We need a cover that holds a motor's front bearing in its seat and carries the shaft seal. Take the motor's mounting face as zero, rearward positive.

The shield offers a recess 105 mm across with its floor at 5.5 and six M4 threads on a 94 circle. The bearing's outer ring, 80 across, begins at 9. Its steel seat, bored 80.015, begins at 7, and an 80 x 2 O-ring lies between that end and the cover. The seal is a standard 40 x 62 x 8. A circlip turns with the shaft between 7.25 and 9, within a 52 mm circle.

Nothing may stand further forward than -4, where the pilot ends. The shaft can push the bearing outward with 910 N. Coolant mist reaches the front. Yearly need: 5,000.

The outward push is only 910/6 = 152 N a screw, so sealing and room decide the shape. It is an A380 die casting, painted and then turned, which leaves the pockets black.

The front face stands at -3.2, 0.8 behind the limit, and the M4 heads sink in counterbores 4.4 deep. The seal's bore is 62 and ends at 5.3 on a 1.5 mm lip with a 54 mm opening, which the circlip clears. A nose of 79.9 mm enters the bearing's seat, bears on the outer ring at 9 and holds the O-ring from inside. The flange squeezes the 2 mm cord into 1.5 mm.

Six pockets, 5 deep, take out the metal between seal bore and rim, so that the casting has no thick ring. The 7 mm spokes left between them widen to 12.5 mm bosses round the screws.

The part in FreeCAD (millimetres):

```python
"""Bearing cover."""

import FreeCAD as App
import Part
from FreeCAD import Vector
from math import cos, radians, sin, sqrt, tan

STOCK = 0.6  # machining stock on the die castings
POCKET_DRAFT = 4
CAST_FILLET, ROOT_FILLET = 1.5, 0.8
LEAD_IN = 0.5
SPIGOT_PLAY = 0.1  # the nose is this much smaller across than the bearing
CLEARANCE = {3: 3.4, 4: 4.5, 8: 9}
COVER_SEAT_Z = 5.5
FRONT_BEARING = (40, 80, 18, 12, 9)  # 6208
FRONT_BEARING_Z = 9
COVER_D, COVER_FACE_Z = 104.5, -3.2
COVER_SCREWS, COVER_SCREW_PCD = 6, 94
COVER_CBORE_D, COVER_CBORE_DEPTH = 8, 4.4
POCKET_ID, POCKET_OD, POCKET_DEPTH = 71, 98, 5
SPOKE_W, SPOKE_BOSS_D = 7, 12.5
SEAL_D, SEAL_W, SEAL_Z = 62, 8, -2.7
SEAL_STOP_D, SEAL_STOP_T = 54, 1.5
COVER_SPIGOT_ID = 71


def polar(r, angle):
    return (r * cos(radians(angle)), r * sin(radians(angle)))


def lean(depth, angle):
    """How far a drafted wall moves over that depth."""
    return depth * tan(radians(angle))


def circle_of(count, d, start=0):
    return [polar(d / 2, start + k * 360 / count) for k in range(count)]


COVER_HOLES = circle_of(COVER_SCREWS, COVER_SCREW_PCD)


def outline(points):
    """A closed face through the points (r, z)."""
    corners = [Vector(r, 0, z) for r, z in points]
    return Part.Face(Part.makePolygon(corners + corners[:1]))


def cored_step(d, z0, z1, draft):
    """The room of a core pin that is d across at z0 and tapers toward z1,
    where it ends on a shoulder of the casting: its edge is rounded."""
    depth = abs(z1 - z0)
    pin = Part.makeCone(d / 2, d / 2 - lean(depth, draft), depth, Vector(0, 0, z0), Vector(0, 0, z1 - z0))
    return pin.makeFillet(ROOT_FILLET, [e for e in pin.Edges if abs(e.CenterOfMass.z - z1) < 0.001])


def pocket_section(inset, z):
    """The rounded outline between two spokes, with its walls moved in by inset."""
    hub, rim = POCKET_ID / 2 + inset, POCKET_OD / 2 - inset
    side, boss = SPOKE_W / 2 + inset, SPOKE_BOSS_D / 2 + inset
    pcr, f = COVER_SCREW_PCD / 2, CAST_FILLET
    axis, screw = Vector(0, 0, 0), Vector(pcr, 0, 0)

    # centres of the corner roundings: hub to spoke, spoke to boss, boss to rim
    a = Vector(sqrt((hub + f) ** 2 - (side + f) ** 2), side + f, 0)
    b = Vector(pcr - sqrt((boss + f) ** 2 - (side + f) ** 2), side + f, 0)
    x = ((rim - f) ** 2 - (boss + f) ** 2 + pcr ** 2) / (2 * pcr)
    c = Vector(x, sqrt((rim - f) ** 2 - x ** 2), 0)

    points = [
        a * (hub / (hub + f)),
        Vector(a.x, side, 0),
        Vector(b.x, side, 0),
        screw + (b - screw) * (boss / (boss + f)),
        screw + (c - screw) * (boss / (boss + f)),
        c * (rim / (rim - f)),
    ]
    centres = [a, None, b, screw, c]  # None: a straight edge

    # the other half, at the next spoke
    pitch = radians(360 / COVER_SCREWS)

    def opposite(p):
        return Vector(p.x * cos(pitch) + p.y * sin(pitch), p.x * sin(pitch) - p.y * cos(pitch), 0)

    points += [opposite(p) for p in reversed(points)]
    centres += [axis] + [p and opposite(p) if p is not None else None for p in reversed(centres)] + [axis]

    edges = []
    for start, end, centre in zip(points, points[1:] + points[:1], centres):
        if centre is None:
            edges.append(Part.LineSegment(start, end).toShape())
        else:
            middle = (start - centre) + (end - centre)
            middle = centre + middle * ((start - centre).Length / middle.Length)
            edges.append(Part.Arc(start, middle, end).toShape())
    return Part.Wire(edges).translated(Vector(0, 0, z))


def spoke_pocket(face):
    """The room of one pocket between two spokes."""
    depth = COVER_FACE_Z + POCKET_DEPTH - face
    sections = [pocket_section(lean(down, POCKET_DRAFT), face + down) for down in (0, depth)]
    pocket = Part.makeLoft(sections, True, True)
    return pocket.makeFillet(1, [e for e in pocket.Edges if abs(e.CenterOfMass.z - face - depth) < 0.001])


COVER_FRONT = [(SEAL_STOP_D / 2, FRONT_BEARING_Z), (SEAL_STOP_D / 2, SEAL_Z + SEAL_W), (SEAL_D / 2, SEAL_Z + SEAL_W),
               (SEAL_D / 2, COVER_FACE_Z + LEAD_IN), (SEAL_D / 2 + LEAD_IN, COVER_FACE_Z)]
COVER_BACK = [((FRONT_BEARING[1] - SPIGOT_PLAY) / 2 - LEAD_IN, FRONT_BEARING_Z), ((FRONT_BEARING[1] - SPIGOT_PLAY) / 2, FRONT_BEARING_Z - LEAD_IN),
              ((FRONT_BEARING[1] - SPIGOT_PLAY) / 2, COVER_SEAT_Z), (COVER_D / 2 - LEAD_IN, COVER_SEAT_Z), (COVER_D / 2, COVER_SEAT_Z - LEAD_IN), (COVER_D / 2, COVER_FACE_Z)]

cover = outline(COVER_FRONT + COVER_BACK[::-1]).revolve(Vector(0, 0, 0), Vector(0, 0, 1), 360)
cover = cover.cut(cored_step(COVER_SPIGOT_ID, FRONT_BEARING_Z + STOCK, SEAL_Z + SEAL_W + SEAL_STOP_T, 2 * POCKET_DRAFT))

pocket = spoke_pocket(COVER_FACE_Z - STOCK)
for k in range(COVER_SCREWS):
    cover = cover.cut(pocket.rotated(Vector(0, 0, 0), Vector(0, 0, 1), k * 360 / COVER_SCREWS))

for x, y in COVER_HOLES:
    base = Vector(x, y, COVER_FACE_Z)
    cover = cover.cut(Part.makeCylinder(COVER_CBORE_D / 2, COVER_CBORE_DEPTH, base))
    cover = cover.cut(Part.makeCylinder(CLEARANCE[4] / 2, COVER_SEAT_Z - COVER_FACE_Z, base))

result = cover
Part.show(result)
```
